We need the driven gear of a camera's roll axis, 20 a year. Heights count from the bearing housing's face, angles from +x with the camera level.

It slides onto a 6 mm shaft that ends at 26 mm, and a 2 × 14 mm cross pin at 23 mm, along x with the camera level, holds it. A hardened 24-tooth pinion, module 0.5, runs 24 mm from the axis, between heights 12.5 and 19.5; we want 3:1. At 1.6 mm the gear presses a wave washer onto a bearing's inner ring, 8.1 mm outside, and must not touch the outer ring.

A torsion spring of 16.1 mm inside diameter lies round the axis up to height 14.5, and its leg pushes on a 3 mm dowel in the gear at (−11.95, 7.5). A fixed pin with a 6 mm rubber sleeve, 12.6 mm from the axis at 312°, must stop the gear just past 45° each way. Peak torque is 2.7 N m.

A 3:1 ratio on 24 mm centres gives 72 teeth on a 36 mm pitch circle. The rim is 5 mm wide, from 15 to 20 mm high, with 4.5 mm in mesh. At the peak each tooth carries 2.7 / 0.018 = 150 N, about 155 MPa at its root. Aluminium would wear against the hardened pinion, so it is 42CrMo4: turned, hobbed, then milled and drilled.

The hub is 14 mm across, which leaves the spring 1 mm of room all round and matches the cross pin's length. Its first millimetre is turned down to 7.6 mm, so it bears only on the inner ring's side.

An arc slot, 6.4 mm wide and with its end centres 90° apart, takes the sleeved pin. The 0.2 mm of play lets the sleeve touch about a degree past 45°. The slot leaves 1.6 mm of rim under the teeth and 2.4 mm to the hub. The dowel is a press fit.

CAD program (FreeCAD, mm):

```python
"""Roll wheel."""

import math
import FreeCAD as App
import Part
from FreeCAD import Vector

TIGHT = 0.02
DOWEL_D = 3
ROLL_RANGE = (-45, 45)
AXLE_D = 6
FLANGE_T = 1.1
NOSE_D = 7.6
NOSE_L = 1
WAVE_T = 0.5
CROSS_PIN_D = 2
CROSS_PIN_L = 14
MODULE = 0.5
WHEEL_TEETH = 72
BACKLASH = 0.05
WHEEL_HUB_D, WHEEL_FROM, WHEEL_Z, WHEEL_W, WHEEL_TO = CROSS_PIN_L, FLANGE_T + WAVE_T, 15, 5, 26
WHEEL_PIN_Z = (WHEEL_Z + WHEEL_W + WHEEL_TO) / 2
STOP_R = 12.6
STOP_ANGLE = 312
STOP_SLOT = 6.4
WIRE_D = 1.7
FREE_R = 9.1
FREE_WRAP = 6.75 * 360
COIL_START = 150
ROLL_WIND_UP = 55
SPRING_LEVERS = (18, 8.5)


def polar(radius, angle, across=0):
    a = math.radians(angle)
    return Vector(radius * math.cos(a) - across * math.sin(a), radius * math.sin(a) + across * math.cos(a), 0)


def arc_slot(radius, angle, sweep, width):
    start, end = angle - sweep / 2, angle + sweep / 2
    inner, outer = radius - width / 2, radius + width / 2
    arcs = [
        Part.Arc(polar(outer, start), polar(outer, angle), polar(outer, end)),
        Part.Arc(polar(outer, end), polar(radius, end, width / 2), polar(inner, end)),
        Part.Arc(polar(inner, end), polar(inner, angle), polar(inner, start)),
        Part.Arc(polar(inner, start), polar(radius, start, -width / 2), polar(outer, start)),
    ]
    return Part.Face(Part.Wire([arc.toShape() for arc in arcs]))


def gear_outline(teeth):
    """Involute teeth of 20 degrees, the first on +x."""
    pitch = MODULE * teeth / 2
    base, root, tip = pitch * math.cos(math.radians(20)), pitch - 1.25 * MODULE, pitch + MODULE
    involute = lambda r: math.tan(a := math.acos(min(base / r, 1))) - a
    half = lambda r: math.degrees((math.pi * MODULE / 2 - BACKLASH) / 2 / pitch + involute(pitch) - involute(r))
    edges = []
    for at in (360 * k / teeth for k in range(teeth)):
        edges += [
            Part.Arc(*[polar(r, at - half(r)) for r in (root, pitch, tip)]).toShape(),
            Part.LineSegment(polar(tip, at - half(tip)), polar(tip, at + half(tip))).toShape(),
            Part.Arc(*[polar(r, at + half(r)) for r in (tip, pitch, root)]).toShape(),
            Part.LineSegment(polar(root, at + half(root)), polar(root, at + 360 / teeth - half(root))).toShape(),
        ]
    return Part.Face(Part.Wire(edges))


def wound_coil(wind_up):
    """Radius and degrees of wrap of the spring as it is fitted."""
    wrap = FREE_WRAP + wind_up
    return round(FREE_R * FREE_WRAP / wrap, 1), wrap


def spring_dowels(wind_up, pose=0):
    """Where the dowels under the spring's legs stand: in the housing, and in the wheel."""
    radius, wrap = wound_coil(wind_up)
    radius += (WIRE_D + DOWEL_D) / 2
    return polar(radius, COIL_START, SPRING_LEVERS[0]), polar(radius, COIL_START - wrap + pose, -SPRING_LEVERS[1])


def stop_slot(travel):
    return arc_slot(STOP_R, STOP_ANGLE + sum(travel) / 2, travel[1] - travel[0], STOP_SLOT)


travel = ROLL_RANGE
pose = 0
wind_up = ROLL_WIND_UP

gear = gear_outline(WHEEL_TEETH).translated(Vector(0, 0, WHEEL_Z)).extrude(Vector(0, 0, WHEEL_W))
nose = Part.makeCylinder(NOSE_D / 2, NOSE_L, Vector(0, 0, WHEEL_FROM))
hub = Part.makeCylinder(WHEEL_HUB_D / 2, WHEEL_TO - WHEEL_FROM - NOSE_L, Vector(0, 0, WHEEL_FROM + NOSE_L))
wheel = gear.multiFuse([hub, nose]).removeSplitter()

wheel = wheel.cut(stop_slot(travel).extrude(Vector(0, 0, WHEEL_Z + WHEEL_W)))
wheel = wheel.cut(Part.makeCylinder(AXLE_D / 2, WHEEL_TO + 1))
wheel = wheel.cut(Part.makeCylinder((DOWEL_D - TIGHT) / 2, WHEEL_TO + 1, spring_dowels(wind_up, pose)[1]))

# The cross pin's hole runs out through both sides of the hub
pin_hole = Part.makeCylinder(CROSS_PIN_D / 2, CROSS_PIN_L + 2, Vector(-CROSS_PIN_L / 2 - 1, 0, WHEEL_PIN_Z), Vector(1, 0, 0))
wheel = wheel.cut(pin_hole)

result = wheel
Part.show(result)
```
